A strapped-down battery must not creep on the deck of a quadcopter, nor rest on screw heads. Design what goes between them.

The deck is an open lattice. Origin at the frame's centre, y to the nose: side rails run from x = ±9 to ±13.5 between y = 28 and -26, and swell to ±14.5 from y = 4 to -4, with a spine and diagonals between them. Behind that the deck widens to ±16.5 at y = -37.5 and narrows to ±10 at y = -65, around a long opening from y = -36 to -62.5. Anything over an opening has no backing and adds mass. Button heads 5.7 mm across and 1.65 mm high stand at (±10, -34.5), and must stay reachable with a key. The battery presses with up to 30 N, outdoors, with vibration. 5,000 a year, fitted by hand without liquid glue.

Grip and weather resistance point to EPDM rubber. A 2 mm sheet keeps the battery 0.35 mm above the 1.65 mm heads, and holes of 6.2 mm leave those heads open to the key.

The outline follows the deck, about 93 mm long, and ends in two legs beside the long opening. Windows match the lattice, so nearly all the rubber has backing. Crossed grooves, 0.6 mm wide and 0.15 mm deep at 1.4 mm pitch, improve the grip; they come embossed in the bought sheet, so plain sheet would lack them.

A steel-rule die cuts the outline, windows and holes in one stroke. The sheet is self-adhesive, and its release paper keeps the thin lattice in shape until it is stuck down.

The part in CadQuery (millimetres):

```python
"""Battery pad."""

import cadquery as cq

CORNER_R = 0.8  # in the corners of the lattice's windows
INNER_X, INNER_Y = 10, 34.5  # of the button heads, which stand at y = -INNER_Y
GRIP_T = 2  # the battery lies clear of the screw heads
GRIP_HOLE_D = 6.2
GRIP_INSET = 0.5  # from the top plate's edge
TREAD_PITCH, TREAD_W, TREAD_DEPTH, TREAD_ANGLE = 1.4, 0.6, 0.15, 45
SWELL = [(13.5, 6, 3), (14.5, 4, 3), (14.5, -4, 3), (13.5, -6, 3)]  # of each side rail, between the two places for a battery strap
SPINE, RAIL = 1.2, 9  # half width of the lattice's spine and cross bar, and inner edge of its side rails
LATTICE_INNER = [(SPINE, SPINE, CORNER_R), (RAIL, SPINE, CORNER_R), (RAIL, 3.5, CORNER_R), (SPINE, 11.5, CORNER_R)]
LATTICE_SIDE = [(RAIL, 6.5, CORNER_R), (RAIL, 22.5, CORNER_R), (2, 14.5, CORNER_R)]
LATTICE_END = [(SPINE, 17.5, CORNER_R), (8.5, 26, CORNER_R), (SPINE, 33, CORNER_R)]
TOP_WINDOW_HALF = [(0, -36, 2), (6, -41.5, 1.5), (4, -60.5, 2), (0, -62.5, 3)]
GRIP_HALF = [(2, 18.5, 1), (11, 29, 1), (13, 27.5, 1), *[(x - GRIP_INSET, y, r) for x, y, r in SWELL], (13, -26, 3),
             (15, -30, 4), (16, -37.5, 3), (12, -43.5, 3), (9.5, -65, 0.6), (4, -60.5, 0.6), *TOP_WINDOW_HALF[1::-1]]


def rounded(corners):
    """A sketch from corners (x, y, radius)."""
    points = [(x, y) for x, y, _ in corners]
    sketch = cq.Sketch().polygon(points + points[:1])
    for x, y, r in corners:
        sketch = sketch.vertices(cq.selectors.NearestToPointSelector((x, y, 0))).fillet(r).reset()
    return sketch


def whole(half):
    """The corners of a half, and their mirror image across the centre line."""
    return half + [(-x, y, r) for x, y, r in reversed(half) if x]


def flipped(corners):
    """The mirror image across the x axis, running the same way round."""
    return [(x, -y, r) for x, y, r in reversed(corners)]


GRIP_WINDOWS = [LATTICE_INNER, LATTICE_SIDE, *map(flipped, (LATTICE_INNER, LATTICE_SIDE, LATTICE_END))]


def two(x, y):
    return [(x, y), (-x, y)]


def make_battery_pad():
    windows = (
        cq.Workplane("XY")
        .placeSketch(*[rounded(window) for window in GRIP_WINDOWS])
        .extrude(GRIP_T)
        .mirror("YZ", union=True)
    )
    pad = (
        cq.Workplane("XY")
        .placeSketch(rounded(whole(GRIP_HALF)))
        .extrude(GRIP_T)
        .cut(windows)
        .faces(">Z")
        .workplane(origin=(0, 0, GRIP_T))
        .pushPoints(two(INNER_X, -INNER_Y))
        .hole(GRIP_HOLE_D)
    )

    box = pad.val().BoundingBox()
    diagonal, middle = box.DiagonalLength, box.center.y
    groove = [(0, -TREAD_DEPTH), (TREAD_W, TREAD_DEPTH), (-TREAD_W, TREAD_DEPTH), (0, -TREAD_DEPTH)]
    profile = cq.Sketch().rarray(TREAD_PITCH, TREAD_PITCH, int(diagonal / TREAD_PITCH), 1).polygon(groove).reset()
    tread = (
        cq.Workplane("XZ", origin=(0, middle, GRIP_T))
        .workplane(offset=-diagonal / 2)
        .placeSketch(profile)
        .extrude(diagonal)
    )
    for angle in (TREAD_ANGLE, -TREAD_ANGLE):
        pad = pad.cut(tread.rotate((0, middle, 0), (0, middle, 1), angle))
    return pad


result = make_battery_pad()
```
